Design the compound gear for the middle of a toy car's reduction train. It takes the drive from a small pinion and passes it on, slower, to a larger gear below. Heights in mm from the gear wall.

- Pin: fixed, steel, 1.5 across.
- Driver: nylon, 9 teeth, module 0.5, 20°, shift +0.35, centre 9.75 away, teeth from 3.0 to 5.5. The step is to be 9:30.
- Driven gear: nylon, 32 teeth, module 0.6, shift +0.25, centre 12.36 away, teeth from 0.3 to 3.0. The step is to be 8:32.
- Cover: inner face at 5.6, with a ring groove round the pin, 4.0 to 6.8 across, 0.6 deep.
- Torque with the motor stalled: at most 5.7 mN·m, before any losses. Speed up to 1,800 rpm, greased.
- 400,000 a year.

Both mates are nylon, so this gear is acetal. One injection moulding carries both rows of teeth and keeps them in step.

The large row has 30 teeth of module 0.5 between 3.4 and 5.3 mm. Its shift of −0.35 cancels the driver's +0.35, which keeps the plain 9.75 mm centre distance.

The small row has 8 teeth of module 0.6, from 0.1 to 3.4 mm. So few teeth are undercut at the root. A shift of +0.35 reduces that and leaves 1.0 mm of wall between root and bore. At stall a tooth carries at most 5.7 / 2.4 = 2.4 N.

The bore is 1.7 mm, and the gear floats 0.2 mm between wall and cover. A hub 6.4 mm across stands 0.2 mm above the large row. It takes the gate's scar, which faces the cover's groove and so never rubs. The outer face of the web is sunk 0.5 mm round the hub.

The part in build123d (millimetres):

```python
"""Second gear."""

import math
from build123d import *

LEAD = 0.3  # lead-in of bores and shaft ends
FIT = 0.1  # play a side between mouldings
MODULE, PRESSURE_ANGLE, BACKLASH = 0.5, 20, 0.1
SECOND_TEETH = (30, 8)
SHIFT = 0.35  # plus on pinions, minus on their mates in the first two stages
AXLE_MODULE = 0.6
OUTER_ROW = (3.4, 5.3)
GATE_R = 2.7
CASE_HIGH = 5.6
GEAR_BORE = 1.7
GEAR_HUB_D = 3.6
UP = (0, 0, 1)
DOWN = (0, 0, -1)


def rod(at, way, d, length):
    return Solid.make_cylinder(d / 2, length, Plane(at, z_dir=way))


def bore(at, way, d, depth, lead=LEAD):
    """A hole with a lead-in at its mouth."""
    return rod(at, way, d, depth).fuse(Solid.make_cone(d / 2 + lead, d / 2, lead, Plane(at, z_dir=way)))


def prism(sketch, plane, start, end):
    """The sketch, laid on the plane and drawn along its normal from start to end."""
    return Compound([Solid.extrude(plane.offset(start) * face, plane.z_dir * (end - start)) for face in sketch.faces()])


def tip_radius(teeth, shift, module=MODULE):
    return module * (teeth / 2 + shift + (1 if teeth > 12 else 0.8))


def toothed(teeth, shift, module):
    """An involute spur gear with round roots and one tooth on +x."""
    alpha, pitch = math.radians(PRESSURE_ANGLE), module * teeth / 2
    base, root, tip = pitch * math.cos(alpha), pitch + module * (shift - 1.25), tip_radius(teeth, shift, module)
    half = (module * (math.pi / 2 + 2 * shift * math.tan(alpha)) - BACKLASH / 2) / 2 / pitch + math.tan(alpha) - alpha

    def flank(r):
        roll = math.acos(min(base / r, 1))
        return half - math.tan(roll) + roll

    def polar(r, a):
        return r * math.cos(a), r * math.sin(a)

    foot, step = root + 0.25 * module, 2 * math.pi / teeth
    radii = [foot + (tip - foot) * k / 4 for k in range(5)]
    edges = []
    for a in (k * step for k in range(teeth)):
        rising, falling = [polar(r, a - flank(r)) for r in radii], [polar(r, a + flank(r)) for r in reversed(radii)]
        edges += [Edge.make_spline([Vector(p) for p in rising]), Edge.make_line(rising[-1], falling[0]), Edge.make_spline([Vector(p) for p in falling]),
                  Edge.make_three_point_arc(falling[-1], polar(root, a + step / 2), polar(foot, a + step - flank(foot)))]
    return Face(Wire(edges))


def teeth_row(teeth, shift, z0, z1, module=MODULE):
    return prism(toothed(teeth, shift, module), Plane.XY, z0, z1)


def web_recesses(teeth, shift, row, hub_d, module=MODULE):
    """The hollows between hub and rim for both faces of a large gear, inner face first; this gear takes only the outer one."""
    with BuildSketch() as ring:
        Circle(tip_radius(teeth, shift, module) - 5 * module)
        Circle(hub_d / 2, mode=Mode.SUBTRACT)
    return [prism(ring.sketch, Plane.XY, row[0], row[0] + 0.5), prism(ring.sketch, Plane.XY, row[1] - 0.5, row[1])]


with BuildPart() as gear:
    add(teeth_row(SECOND_TEETH[0], -SHIFT, *OUTER_ROW))
    add(web_recesses(SECOND_TEETH[0], -SHIFT, OUTER_ROW, 2 * GEAR_HUB_D)[1], mode=Mode.SUBTRACT)
    add(teeth_row(SECOND_TEETH[1], SHIFT, FIT, OUTER_ROW[0], AXLE_MODULE))
    add(rod((0, 0, CASE_HIGH - FIT), DOWN, 2 * GATE_R + 1, 1))
    add(bore((0, 0, FIT), UP, GEAR_BORE, CASE_HIGH), mode=Mode.SUBTRACT)

result = gear.part
```
